Forty a year, please: an end plate for a pick-and-place beam. It holds the air cylinder that drives the carriage and the shock absorber that stops it.

Datum: the cylinder's axis, in the plane of the beam's end face; x runs along the beam, z up. The beam's end is 15 wide (y = ±7.5) and covers z from −64 to −14, with M5 threads 11 deep at z = −26 and −52. The cylinder lies on the side away from the beam, its nose pointing to the beam; its head is 19 square. The nose is M10 × 1 and only 8 long, and its nut takes 4 of that. The fitter must be able to shift the cylinder by half a millimetre to line it up before locking it.

The absorber has an M8 × 1 body and a lock nut and sits at y = −20.5, z = −36. A carriage passes beyond y = 20.5. The cylinder pushes with 100 N, and the absorber takes about as much at each stop.

One plate of 6061-T6, 10 mm thick, holds both units, which fixes the absorber's place relative to the drive. The thickness gives the absorber 10 mm of M8 × 1 thread and lets the two M5 heads sink in.

The cylinder's nose is too short for that thickness. A step across the top leaves a 4 mm web there, so 4 mm of nose remain for the nut. The hole is 11 mm for the 10 mm nose, which gives the half millimetre each way for lining up.

The web is the weak place. At the step's edge 100 N × 13 mm bends a section 41.5 × 4 mm, which makes 12 MPa.

The outline runs from y = −31.5, beyond the absorber, to y = 10, clear of the carriage. Step and counterbores are milled from one side, the outline and holes from both, and the piece is anodised with the thread masked.

The part in CadQuery (millimetres):

```python
"""Cylinder plate."""

import cadquery as cq

CLEARANCE = {3: 3.4, 4: 4.5, 5: 5.5, 6: 6.6, 8: 9.0}
COUNTERBORE = {3: (6, 3), 4: (8, 4.5), 5: (10, 5.5), 6: (11, 6.5), 8: (15, 8)}

UPRIGHT_T, BEAM_FACE = 15, -41
UPRIGHT_Y = BEAM_FACE - UPRIGHT_T / 2
BEAM_Z = (82, 132)
PLATE_T = 10
PUSH_Z, BUFFER_Y, BUFFER_Z, STOPS_REAR = 146, -69, 110, -80
END_PLATE_SCREWS = (94, 120)
NOSE_HOLE = 11
NOSE_WEB = 4
NOSE_STEP = 13
BUFFER_D = 8

REAR, FRONT = STOPS_REAR - UPRIGHT_Y, 10
BOTTOM = BEAM_Z[0] + 2 - PUSH_Z

END_HOLES = [(z - PUSH_Z, 0) for z in END_PLATE_SCREWS]

right_face = cq.Workplane("YZ")
left_face = cq.Workplane(cq.Plane(origin=(-PLATE_T, 0, 0), xDir=(0, 0, 1), normal=(-1, 0, 0)))

nose_recess = cq.Workplane("YZ", origin=(-PLATE_T, 0, 0)).rect(100, 2 * NOSE_STEP).extrude(PLATE_T - NOSE_WEB)

plate = (
    cq.Workplane("XY", origin=(-PLATE_T, REAR, BOTTOM))
    .box(PLATE_T, FRONT - REAR, NOSE_STEP - BOTTOM, centered=False)
    .edges("|X")
    .fillet(2)
    .cut(nose_recess)
    .copyWorkplane(right_face)
    .pushPoints([(0, 0)])
    .hole(NOSE_HOLE)
    .copyWorkplane(right_face)
    .pushPoints([(BUFFER_Y - UPRIGHT_Y, BUFFER_Z - PUSH_Z)])
    .hole(BUFFER_D)  # M8 x 1
    .copyWorkplane(left_face)
    .pushPoints(END_HOLES)
    .cboreHole(CLEARANCE[5], *COUNTERBORE[5])
)

result = plate
```
